- Closes the underside of a pallet shuttle and carries its electrics: a 17 kg battery and a few kilograms of cased units.
- Datum is the shuttle's middle, z above the rail. The frame's lower edges lie at z 24; nothing, screw heads included, may hang below z 12.
- M6 threads in those edges: x ±390 at y 0, ±105, ±210; y ±470 at x ±120, ±270; x -140 and 60 at y -360 and 290. The frame is welded, so they wander a little.
- Units are held from above by M4 x 8 screws through 2 or 3 mm feet, a circuit board by M3 studs 6 mm long.
- Four lifting posts come down to z 19 at x ±283, y ±325, with 38 mm washers.
- A code reader looks down at x 56, y 434.
- Moving beams start at x ±425, wheels at y ±503. The axle washers on the beams' inner faces start at x ±419 and come down past the pan's edge.
- Low weight matters. 300 needed yearly.

The load is light but the area is large, so weight settles the material. At 832 x 956 x 6 mm, aluminium 5052 weighs about 13 kg; steel of that thickness would weigh 37.

The thickness comes from the threads. An M4 x 8 screw through a 2 mm foot reaches 6 mm into the pan and ends flush below, as do the board's studs. So the units need no nuts underneath, and the pan still clears the rail by 18 mm.

It is a flat laser-cut blank with tapped holes. The 22 frame screws get 7 mm holes, coarse for M6, because the welded frame's threads wander. Four 44 mm holes let the post washers down with 3 mm all round, and a 24 mm hole serves the code reader.

The model, in CadQuery:

```python
"""Floor pan. Its underside is drawn at z 0, which lies 18 above the rail; x and y are the shuttle's."""

import cadquery as cq

X, Y = (1, 0), (0, 1)
SIDES = (-1, 1)
CORNERS = [(sx, sy) for sx in SIDES for sy in SIDES]  # left front, left rear, right front, right rear
WELD_CLEAR = 7  # ISO 273 coarse, for an M6 that goes into the welded frame from a sheet
BAR_X = 283
PLATE = 10
FLOOR_T = 6
SIDE_X = 385
END_Y = 465
FLOOR_HALF = 416
FRONT_WALL, REAR_WALL = -355, 295  # the partitions' rear faces
FLOOR_TAPS_SIDE, FLOOR_TAPS_END, FLOOR_TAPS_WALL = (-210, -105, 0, 105, 210), (-270, -120, 120, 270), (-140, 60)
WASHER_D = 38
POST_Y = 325
BATTERY = (284, 200, 144)
BATTERY_X = -63
BATTERY_Y = REAR_WALL - PLATE - BATTERY[1] / 2
STRAP_Y = 240
STRAP_SCREW = 16
ANGLE_X = -155
ANGLE_SCREWS = [(-22, -18), (22, -18)]
BOARD_AT = (105, -294)
BOARD_HOLES = [(a * 80, b * 37) for a, b in CORNERS] + [(0, s * 21) for s in SIDES]
FOOT_REACH = 6
UNITS = {  # cased units: size, the axis on which the two feet lie
    "Servo drive": ((50, 150, 130), Y),
    "Fuse holder": ((36, 80, 36), X),
    "Contactor": ((50, 50, 56), X),
    "Distribution block": ((66, 30, 40), Y),
    "Converter": ((100, 56, 36), X),
    "Safety relay": ((23, 90, 100), Y),
    "Sensor box": ((172, 30, 25), X),
    "Code reader": ((36, 50, 45), X),
}
FLOOR_UNITS = {"Servo drive": [(-305, 175), (305, -176.5)], "Fuse holder": [(-165, -5)], "Contactor": [(-165, -125)], "Distribution block": [(-130, -200)],
               "Converter": [(-45, 12)], "Safety relay": [(66, -100)], "Sensor box": [(8, 325)], "Code reader": [(56, 434)]}  # x, y


def feet(unit):
    size, way = UNITS[unit]
    return [(s * way[0] * (size[0] / 2 + FOOT_REACH), s * way[1] * (size[1] / 2 + FOOT_REACH)) for s in SIDES]


END_FACE = END_Y + PLATE
UNIT_SCREWS = [(x + u, y + v) for name, spots in FLOOR_UNITS.items() for x, y in spots for u, v in feet(name)]
BATTERY_X1 = BATTERY_X + BATTERY[0] / 2
BATTERY_Y0 = BATTERY_Y - BATTERY[1] / 2
BATTERY_SCREWS = [(BATTERY_X1 + STRAP_SCREW, STRAP_Y + s * 8) for s in SIDES] + [(ANGLE_X + u, BATTERY_Y0 + v) for u, v in ANGLE_SCREWS]
FLOOR_SCREWS = [*((s * (SIDE_X + PLATE / 2), y) for s in SIDES for y in FLOOR_TAPS_SIDE), *((x, s * (END_Y + PLATE / 2)) for s in SIDES for x in FLOOR_TAPS_END),
                *((x, wall - PLATE / 2) for wall in (FRONT_WALL, REAR_WALL) for x in FLOOR_TAPS_WALL)]
FLOOR_TAPS = UNIT_SCREWS + BATTERY_SCREWS
BOARD_POSTS = [(BOARD_AT[0] + u, BOARD_AT[1] + v) for u, v in BOARD_HOLES]

pan = (
    cq.Workplane("XY")
    .rect(2 * FLOOR_HALF, 2 * (END_FACE + 3))
    .extrude(FLOOR_T)
    .edges("|Z")
    .fillet(5)
    .faces(">Z")
    .workplane(origin=(0, 0, 0))
    .pushPoints(FLOOR_SCREWS)
    .hole(WELD_CLEAR)
    .pushPoints([(sx * BAR_X, sy * POST_Y) for sx, sy in CORNERS])
    .hole(WASHER_D + 6)
    .pushPoints(FLOOR_UNITS["Code reader"])
    .hole(24)
    .pushPoints(FLOOR_TAPS)
    .hole(4)
    .pushPoints(BOARD_POSTS)
    .hole(3)
)

result = pan
```
